This ring closes the top of an oil-filled shock absorber and gives the coil spring its upper seat. There are eight on each truck, 40,000 a year, and owners open them to change the oil.

Depths run down from the centre of the upper mounting eye. The eye piece has a 13 mm flange from 8 to 10, below a 9.9 mm neck. Under it lies a rubber bladder whose 13 mm flange is 1.25 mm thick. The nylon cylinder's rim comes next, and must stop at 11 so that the rubber is squeezed to 1 mm. The cylinder has an external M14 x 0.75 thread from 11 to 17. The spring is 16.8 mm outside, of 1.2 mm wire, and its top coil belongs at 16. It pushes up with 12 N at full bump.

The tower's face stands 10 mm from the shock's axis. On the four shocks at the inner side of the towers, the socket of a body post stands nearer, at 9.5 mm. Wet snow, visible to the buyer.

The cap is opened by owners and must pull the rubber down evenly, so I want a clean fine thread in metal. Moulding an internal thread would also need an unscrewing core. Aluminium 6061 turned from bar gives thread, bore and seat in true line, and anodising protects it and gives it colour.

Outside it is 17 mm, which covers the whole spring end and leaves 1.5 mm to the tower's face and 1 mm to the post's socket. That also leaves 1.5 mm of wall round the thread, before the knurl. A lip 1.5 mm thick with a 10.1 mm hole passes the neck and overlaps the 13 mm flange by nearly 1.5 mm all round.

The thread runs from 13 to 16 mm, so 3 mm of it grips the cylinder, four turns. Above it a bore of 14.3 mm, 2 mm long, gives the threading tool room to run out. The lower face, at 16 mm, is the spring's seat, so no separate ring is needed. The outer edges are chamfered.

With a thread alone, nothing would stop the cylinder's rim at 11; turned further, it would crush the rubber. So the bore narrows to 13.2 mm above 11 mm, and leaves a shoulder there. It clears the two 13 mm flanges by 0.1 mm all round, and catches the end of the cylinder's 14 mm thread by up to 0.4 mm. For that the thread must start square at the rim, without a lead chamfer, which I ask of the cylinder's designer. The squeeze of 0.25 mm is a third of a turn at 0.75 mm pitch, so the assembly sheet and the owner's manual must say: screw down until the rubber is just touched, then a third of a turn more, to the stop, by hand only. Pliers could crush the nylon thread's end. 1 mm of the cylinder's thread then shows below the cap.

Oily fingers would slip on a smooth outside. So it has a straight knurl of 1 mm pitch from 8 to 15 mm, cut 0.3 mm deep into the 17 mm, which leaves 1.2 mm of wall round the thread and 1.05 mm round the tool's run-out.

CAD program (build123d, mm):

```python
"""Shock cap."""

from build123d import *

CAP_D, CAP_TOP, CAP_END, CAP_THREAD = 17, 6.5, 16, 14


def outline(points, r=0, plane=Plane.XY):
    with BuildSketch(plane) as sketch:
        Polygon(*[p[:2] for p in points], align=None)
        for p in points:
            if radius := p[2] if len(p) > 2 else r:
                fillet(sketch.vertices().sort_by_distance((*p[:2], 0))[0], radius)
    return sketch.sketch


def spin(profile, mode=Mode.ADD, at=Location()):
    """Revolves (radius, height) points about the z axis of at."""
    plane = Plane(at)
    revolve(outline(profile, plane=Plane(plane.origin, plane.x_dir, -plane.y_dir)), Axis(plane.origin, plane.z_dir), mode=mode)


CAP_LIP = CAP_TOP + 1.5
CAP_RELIEF, CAP_HOLE = 2, 10.1
CAP_STOP, CAP_CORE = 11, 13.2  # the shoulder that stops the cylinder's rim, and the bore above it
KNURL_TOP, KNURL_END, KNURL_DEPTH, KNURL_COUNT = 8, 15, 0.3, 53

r, thread = CAP_D / 2, CAP_THREAD / 2
groove = outline([(r - KNURL_DEPTH, 0), (r + 0.1, -KNURL_DEPTH - 0.1), (r + 0.1, KNURL_DEPTH + 0.1)]).face()
groove = Solid.extrude(groove.moved(Location((0, 0, -KNURL_END))), (0, 0, KNURL_END - KNURL_TOP))
with BuildPart() as cap:
    spin([(CAP_HOLE / 2, -CAP_TOP), (r - 0.8, -CAP_TOP), (r, -CAP_TOP - 0.8), (r, 0.3 - CAP_END), (r - 0.3, -CAP_END), (thread, -CAP_END), (thread, -CAP_STOP - CAP_RELIEF),
          (thread + 0.15, -CAP_STOP - CAP_RELIEF), (thread + 0.15, -CAP_STOP), (CAP_CORE / 2, -CAP_STOP), (CAP_CORE / 2, -CAP_LIP), (CAP_HOLE / 2, -CAP_LIP)])
    with PolarLocations(0, KNURL_COUNT):  # a straight knurl for oily fingers
        add(groove, mode=Mode.SUBTRACT)

result = cap.part
```
